This is the front of a hanging control box for a wet stone saw. The operator works it in gloves.

Positions count from the middle of the top edge.
- Box mouth: 200 × 390 mm, with a soft seal on an 18 mm wide border.
- Six blind M5 threads in the border: 90 mm left and right, at 25, 215 and 365 mm down.
- Display: front 100 × 64 mm, coming through from behind. Its flange is 128 × 74 mm, with four M4 threads on 116 × 56 mm.
- One emergency stop with a 60 mm disc, two knobs 32 mm across and nine push buttons with 29 mm collars. All need 22.3 mm holes and 27 mm nuts behind.
- The stop must be easy to hit without touching anything else.
- Spray from all sides.
- Quantity: 20 a year.

The panel is a flat sheet full of holes, and at 20 a year a laser cuts it without tools. I use 2 mm S235, painted. It covers the mouth exactly, 200 × 390 mm, and presses on the seal all round.

The display sits on top, centred 80 mm down, in a window with 0.5 mm of play on each side. The stop button and the two knobs share the row at 185 mm, and the nine push buttons fill three rows below, at 245, 295 and 345 mm.

Columns are 58 mm apart. That leaves 12 mm between the stop's disc and the next knob, and 29 mm between button collars. The disc also clears the head of the nearest border screw by about 9 mm. Button rows 50 mm apart leave 21 mm for a gloved finger. All nuts stay inside the seal's border, and a sealed device covers the window and every control hole. The six border screws pass through the seal into blind threads, so no water gets by them. The display's four screws have no such seal: a bare head on a 4.5 mm hole lets spray creep in behind the panel, so each needs a sealing washer under its head.

The part in CadQuery (millimetres):

```python
"""Pendant panel. About the middle of its top edge."""

import cadquery as cq

CLEAR = {4: 4.5, 5: 5.5, 6: 6.6, 8: 9, 10: 11, 12: 13.5, 16: 17.5}  # ISO 273
PENDANT_W = 200
PENDANT_H = 390
PENDANT_T = 2
PANEL_SCREWS = [(x, z) for x in (-90, 90) for z in (-170, -20, 170)]
DISPLAY_W, DISPLAY_H, DISPLAY_Z = 100, 64, -80
DISPLAY_SCREWS = [(x, z) for x in (-58, 58) for z in (-28, 28)]
CONTROL_HOLE, CONTROL_PITCH, KNOB_Z = 22.3, 58, -185  # IEC 60947 panel holes
KNOBS = [(0, KNOB_Z), (CONTROL_PITCH, KNOB_Z)]
STOP_BUTTON = (-CONTROL_PITCH, KNOB_Z)
BUTTONS = [(k * CONTROL_PITCH, z) for z in (-245, -295, -345) for k in (-1, 0, 1)]
CONTROLS = [STOP_BUTTON, *KNOBS, *BUTTONS]


def about(centre, points):
    return [(centre[0] + u, centre[1] + v) for u, v in points]


def rounded_plate(centre, width, height, radius):
    return (
        cq.Workplane("XY", origin=(centre[0], centre[1], 0))
        .rect(width, height)
        .extrude(PENDANT_T)
        .edges("|Z")
        .fillet(radius)
    )


panel = rounded_plate((0, -PENDANT_H / 2), PENDANT_W, PENDANT_H, 2)
panel = panel.cut(rounded_plate((0, DISPLAY_Z), DISPLAY_W + 1, DISPLAY_H + 1, 1))
panel = (
    panel.faces(">Z")
    .workplane(origin=(0, 0, 0))
    .pushPoints(about((0, DISPLAY_Z), DISPLAY_SCREWS))
    .hole(CLEAR[4])
    .pushPoints(CONTROLS)
    .hole(CONTROL_HOLE)
    .pushPoints(about((0, -PENDANT_H / 2), PANEL_SCREWS))
    .hole(CLEAR[5])
)

result = panel
```
